- This side plate joins a tower's shelf to its top plate and stops a rising carriage.
- Datum: u rearward from the guide rods, w up from the shelf's top face. All mating plates are 3 mm thick.
- Shelf tab: u 32 to 52, w -3 to 0. Top-plate tab: u 16 to 35, w 220 to 223.
- Three ribs enter from the rear, undersides at w 211.5, 185.5 and 159.5. Their own slots end at u 48, 64 and 71.
- Two bracket tabs: u 42.5 to 58.5 at w 195.5, and u 52.5 to 68.5 at w 95 (undersides).
- 5 mm cross dowel at (43, -15).
- Stop: a 5 mm shaft rising at u -5.5 must halt with its centre at w 205. It pushes up with 22 N.
- Keep clear: the carriage, up to u 20 from w 87 to 196.5; a 5 mm shaft at u 26.5, moving from w 116 to 162.
- Indoors; 5,000 a year.

The carriage needs an open front and the stop lies above it, so the plate becomes a C. It is routed from 3 mm plywood.

The upper end reaches forward to a beak with a 4 mm flat at w 207.5. The 5 mm shaft lands there with its centre at 205. The inner edge comes no further forward than u 28 beside the carriage, which leaves 8 mm.

The back of the C takes the bending. Its weakest section is about 22 mm deep, ahead of the lowest rib's slot. The 22 N acts about 65 mm away, so 1.4 N m on a 3 x 22 mm section gives about 6 MPa, which is low for plywood.

Tabs enter closed slots, 3.2 mm high and 0.2 mm longer than the tab. The rib slots open to the rear so that the ribs can be pushed in once both frames stand. Slot corners have drilled reliefs, because a round cutter can't leave them square. The dowel hole is 5.1 mm.

The model, in CadQuery:

```python
"""Far frame."""

import math
import cadquery as cq

PLY = 3  # calibrated sheet, sanded to 2.9 to 3.1
SLOT = 3.2
DOWEL = 5  # gauged, 4.9 to 5
SNUG_HOLE = 5.1  # a dowel is located or glued
LEAD_IN = 0.3  # on dowel ends and the mouths of their holes
MOUTH_R = 0.8  # leads slots and tabs in
INSIDE_R = 1.2  # left by the cutter
RELIEF_D, RELIEF_IN = 2, 0.5  # drilled in the corners of slots and tabs
SHELF_TAB = (32, 52)
TIE = (43, -15)  # cross dowel through frames and legs
TOP_W = 220
TOP_TAB = (16, 35)
RIBS = [(53, 211.5), (69, 185.5), (76, 159.5)]  # centre u, underside w
RIB_TIP = 54
RIB_LAP = -5
STROKE = 46
PIVOT = (-5.5, 159)
BRACKETS = [(53.5, 195.5), (63.5, 95)]  # u from which BRACKET_TAB is measured, underside w
BRACKET_TAB = (-11, 5)


def eased(span):
    """A mortise's ends for a tab."""
    return (span[0] - (SLOT - PLY) / 2, span[1] + (SLOT - PLY) / 2)


def spline(points):
    """A spline through points, and its parameters there."""
    knots = [0.0]
    for a, b in zip(points, points[1:]):
        knots.append(knots[-1] + math.dist(a, b))
    return cq.Edge.makeSpline([cq.Vector(*p) for p in points], parameters=knots), knots


def lines(*points):
    vectors = [cq.Vector(*p) for p in points]
    return [cq.Edge.makeLine(a, b) for a, b in zip(vectors, vectors[1:])]


def rounding(curve, below, above, y, rise, side):
    """The arc between a level line at y and a curve, as its parameter on the curve and three points from the line.

    Its centre is rise above the line and side to the left of the curve.
    """
    def centre(u):
        tangent = curve.tangentAt(u, "parameter")
        return curve.positionAt(u, "parameter") + cq.Vector(-tangent.y, tangent.x, 0) * side

    for _ in range(60):
        u = (below + above) / 2
        if centre(u).y < y + rise:
            below = u
        else:
            above = u
    u = (below + above) / 2
    c = centre(u)
    start = cq.Vector(c.x, y, 0)
    end = curve.positionAt(u, "parameter")
    middle = c + ((start - c) + (end - c)).normalized() * abs(side)
    return u, (start, middle, end)


def frame_profile():
    """The outline with the rib slots, their mouths led in."""
    beak = PIVOT[1] + STROKE + DOWEL / 2  # the pivot shaft stops here
    back, knots = spline([
        (28, 97), (33, 88), (35, 76), (32, 63), (25, 52), (12, 25), (3, 0), (6, -14), (16, -26), (38, -33), (60, -26), (74, -7),
        (83, 25), (89, 60), (91, 100), (89, 130), (83, 158), (75, 182), (64, 203), (50, 222), (33, 234), (15, 237), (-4, 233), (-20, 216)])
    lowest, highest = knots[9], knots[21]
    edges = []
    reached = knots[0]
    for u, w in sorted(RIBS, key=lambda rib: rib[1]):
        y0, y1 = w + (PLY - SLOT) / 2, w + (PLY + SLOT) / 2
        enter, lower = rounding(back, lowest, highest, y0, -MOUTH_R, MOUTH_R)
        leave, upper = rounding(back, lowest, highest, y1, MOUTH_R, MOUTH_R)
        edges.append(back.trim(reached, enter))
        edges.append(cq.Edge.makeThreePointArc(*reversed(lower)))
        edges += lines((lower[0].x, y0), (u + RIB_LAP, y0), (u + RIB_LAP, y1), (upper[0].x, y1))
        edges.append(cq.Edge.makeThreePointArc(*upper))
        reached = leave
    edges.append(back.trim(reached, knots[-1]))

    edges += lines((-20, 216), (-20, 214))
    edges.append(spline([(-20, 214), (-13, 210), (PIVOT[0] - 2, beak)])[0])

    front, knots = spline([
        (PIVOT[0] + 2, beak), (12, 205), (25, 201), (36, 192), (44, 177), (49, 150), (48, 130), (42, 112), (28, 97)])
    leave, inside = rounding(front, knots[1], knots[0], beak, -INSIDE_R, -INSIDE_R)
    edges += lines((PIVOT[0] - 2, beak), (inside[0].x, beak))
    edges.append(cq.Edge.makeThreePointArc(*inside))
    edges.append(front.trim(leave, knots[-1]))
    return cq.Wire.assembleEdges(edges)


frame = cq.Workplane("XY").add(frame_profile()).toPending().extrude(PLY)

# square inside corners are relieved
rise = SLOT / 2 - RELIEF_IN
reliefs = [(u + RIB_LAP + RELIEF_IN, w + PLY / 2 + dy) for u, w in RIBS for dy in (-rise, rise)]

mortises = [(SHELF_TAB, -PLY), (TOP_TAB, TOP_W)]
mortises += [((u + BRACKET_TAB[0], u + BRACKET_TAB[1]), w) for u, w in BRACKETS]
for span, w in mortises:
    x0, x1 = eased(span)
    y = w + PLY / 2
    frame = frame.pushPoints([((x0 + x1) / 2, y)]).rect(x1 - x0, SLOT).cutBlind(PLY)
    reliefs += [(x, y + dy) for x in (x0 + RELIEF_IN, x1 - RELIEF_IN) for dy in (-rise, rise)]

frame = (
    frame
    .pushPoints(reliefs).circle(RELIEF_D / 2).cutBlind(PLY)
    .pushPoints([TIE]).circle(SNUG_HOLE / 2).cutBlind(PLY)
    .edges(cq.selectors.NearestToPointSelector((TIE[0], TIE[1], PLY)))
    .chamfer(LEAD_IN)
)

result = frame
```
